Two servos stand back to back in a robot's leg and drive the two cheeks of one folded link. Their output horns' faces are 92 mm apart, and the link measures 93 mm inside, so 0.5 mm is open on each side. The bent link's width varies from piece to piece.

Fill that gap, so that tightening the screws doesn't pull the cheeks inward. Each horn is 21 mm across, with eight M2 threads on a 15 mm circle and a 6 mm recess in its centre. A setting pin passes through the link into that recess during assembly. The joint carries up to 4.7 N·m per horn. Sixteen a year.

The gap changes with every bent link, so the filler should be a flat piece that can be chosen at assembly. I laser-cut it from aluminium 5052 sheet, 0.5 mm thick for the nominal gap.

The disc is 21 mm across, the same as the horn, so the whole horn face backs the link. Loose washers under eight screws would leave the cheek unsupported between them and would be tedious to place. Eight 2.4 mm holes on the 15 mm circle clear the M2 screws and leave 1.8 mm to the rim. The 6 mm centre hole lets the setting pin through.

At 4.7 N·m the screw circle passes 4.7 / 0.0075 = 627 N, or 78 N at each screw. The clamped faces carry this by friction, so the shim needs no teeth or keys.

CAD program (CadQuery, mm):

```python
"""Horn shim."""

import cadquery as cq

M2_CLEAR = 2.4
HORN_D = 21
HORN_PCD = 15
SPLINE_D = 6
HORN_HOLES = 8  # a setting pin in the horn's recess centres each link while these screws are tightened
SHIM_T = 0.5  # between a horn and a front link, picked to suit the link's width as bent

result = (
    cq.Workplane("XY")
    .circle(HORN_D / 2)
    .circle(SPLINE_D / 2)
    .polarArray(HORN_PCD / 2, 0, 360, HORN_HOLES)
    .circle(M2_CLEAR / 2)
    .extrude(SHIM_T)
)
```
